Four short hollow arms stick out from each lifting beam of a magnet carrier, and the beam hangs by them on two long shafts. This piece closes an arm's outer end and passes the shaft's support into it: 56 kN upward.

The arm is a rectangular tube, 152.4 mm wide and 381 mm high, with 9.5 mm walls and 19 mm outside corner radii. The shaft is 82.55 mm in diameter and runs along the arm, centred in its width and 14 mm above its mid-height. It is 1.64 m long and is pushed in endwise, after everything has been welded, through two such arms and the sleeves of two lift blocks. A block's face lies 25.4 mm beyond the tube's end. Sixteen pieces are required every year.

A thin cap would let the shaft dig in, so the end is a 25.4 mm plate of S355. Less a 1 mm chamfer on each side, the shaft bears on it with 56,000 / (82.55 × 23.4) = 29 MPa, and the plate just fills the space up to the lift block.

The plate is plasma-cut to 146.4 × 375 mm with 16 mm corners. That is 3 mm inside the tube's outline all round, which leaves a ledge on the tube's end for the weld.

The hole is bored on the mill, since a plasma edge is too rough and tapered for a bearing surface. At 83.35 mm it gives the shaft 0.8 mm of play. The shaft has to find four holes in a row through a welded structure, and a close fit would jam. A 1 mm chamfer on the outer side helps it into the first arm only. It reaches the second arm from within the tube, where it would catch on a sharp edge, so the hole has a 1 mm chamfer on the inner side too. On each side of the hole 31.5 mm of plate remains.

The part in OpenSCAD (millimetres):

```openscad
// Cross member end.

$fn = 96;

INCH = 25.4;
T25 = 25.4;
T152 = 152.4;
LEAD_IN = 1;
CROSS_W = 6 * INCH;
CROSS_H = 15 * INCH;
BLOCK_Z = 2625;
BLOCK_TOP = BLOCK_Z + T152;
TRUNNION_D = 4.5 * INCH;
SHAFT_D = 3.25 * INCH;
SHAFT_PLAY = 0.8;
TRUNNION_Z = BLOCK_TOP + TRUNNION_D / 2;
SPREADER_Z = 2630;
SHAFT_RISE = TRUNNION_Z - SPREADER_Z - CROSS_H / 2;
eps = 0.01;

// A rectangular plate on z = 0; holes are [diameter, [[x, y], ...]].
module plate(w, h, t, corner = 0, holes = []) {
    linear_extrude(t)
        difference() {
            offset(r = corner)
                square([w - 2 * corner, h - 2 * corner], center = true);
            for (hole = holes)
                pierce(hole[0], hole[1]);
        }
}

module pierce(d, points) {
    for (p = points)
        translate(p)
            circle(d = d);
}

// A 45 degree cutter that hangs from z = 0.
module lead_in(d) {
    translate([0, 0, -LEAD_IN - eps])
        cylinder(r1 = d / 2 - eps, r2 = d / 2 + LEAD_IN + eps, h = LEAD_IN + 2 * eps);
}

difference() {
    plate(CROSS_W - 6, CROSS_H - 6, T25, 16, [[SHAFT_D + SHAFT_PLAY, [[0, SHAFT_RISE]]]]);

    // the shaft enters one arm from outside and the other from within
    translate([0, SHAFT_RISE, T25])
        lead_in(SHAFT_D + SHAFT_PLAY);
    translate([0, SHAFT_RISE, 0])
        rotate([180, 0, 0])
            lead_in(SHAFT_D + SHAFT_PLAY);
}
```
